One compressed-air line has to feed two vacuum ejectors on top of a gripper's beam, 60 grippers a year. The line comes up through a 24 mm hole in the beam and ends in a G1/4 fitting that points upward. Measured from that hole, the ejectors' inlets lie 59 mm along the beam, 25 mm to either side and 13 mm above its surface, and take 8 mm tubes from G1/4 push-in fittings 21 mm long. A tool plate ends 41 mm behind the hole. Both ejectors together use 220 L/min of free air at 6 bar.

I want both tubes to run straight, so the outlets must face the ejectors at the same height and spacing. A block 40 × 90 × 26 mm does that: its outlets are 25 mm either side of the middle and 13 mm up. From its front face to the ejectors are 45 mm, enough for the 21 mm fittings and a short tube.

The inlet opens downward over the beam's hole. An 8 mm gallery, drilled from one end, links it to both outlets, and a G1/4 plug closes the end. At 6 bar, 220 L/min shrinks to about 0.5 L/s. The inlet meets the gallery midway, so half of that goes each way, at 5 m/s in that bore, and the loss is small.

Four ports on three sides suit a milled aluminium block, anodised black. Two 4.5 mm holes for M4 screws lie behind the gallery, 32 mm off the middle, clear of every bore.

The part in CadQuery (millimetres):

```python
"""Air manifold. The origin is the middle of its underside; the beam's hole lies at x = 6, and the ejectors toward +x."""

import cadquery as cq

CLEAR = {3: 3.4, 4: 4.5, 5: 5.5, 6: 6.6, 8: 9, 10: 11, 12: 13.5, 16: 17.5}  # ISO 273 medium
PORT_D = 13.16
PORT_CORE = 11.8
MANIFOLD = (40, 90, 26)
MANIFOLD_BORE_X = 6
MANIFOLD_SCREWS = (-12, 32)
EJECTOR_Y = 25

l, w, h = MANIFOLD
MANIFOLD_SCREW_AT = [(MANIFOLD_SCREWS[0], side * MANIFOLD_SCREWS[1]) for side in (-1, 1)]
PORT_DEPTH, PORT_CORE_DEPTH = 9, 13
MANIFOLD_GALLERY_D, MANIFOLD_GALLERY_L = 8, w / 2 + EJECTOR_Y + 4

port = (PORT_CORE, PORT_D, PORT_DEPTH, PORT_CORE_DEPTH)
inlet, plug = (MANIFOLD_BORE_X, 0, 0), (MANIFOLD_BORE_X, w / 2, h / 2)
outlets = [(side * EJECTOR_Y, 0) for side in (-1, 1)]

result = (
    cq.Workplane("XY")
    .box(l, w, h, centered=(True, True, False))
    .faces("<Z").workplane(origin=inlet).cboreHole(*port)
    .faces(">Y").workplane(origin=plug).cboreHole(*port)
    .faces(">X").workplane(origin=(l / 2, 0, h / 2)).pushPoints(outlets).cboreHole(*port)
    .faces(">Y").workplane(origin=plug).hole(MANIFOLD_GALLERY_D, MANIFOLD_GALLERY_L)
    .faces(">Z").workplane(origin=(0, 0, h)).pushPoints(MANIFOLD_SCREW_AT).hole(CLEAR[4])
)
```
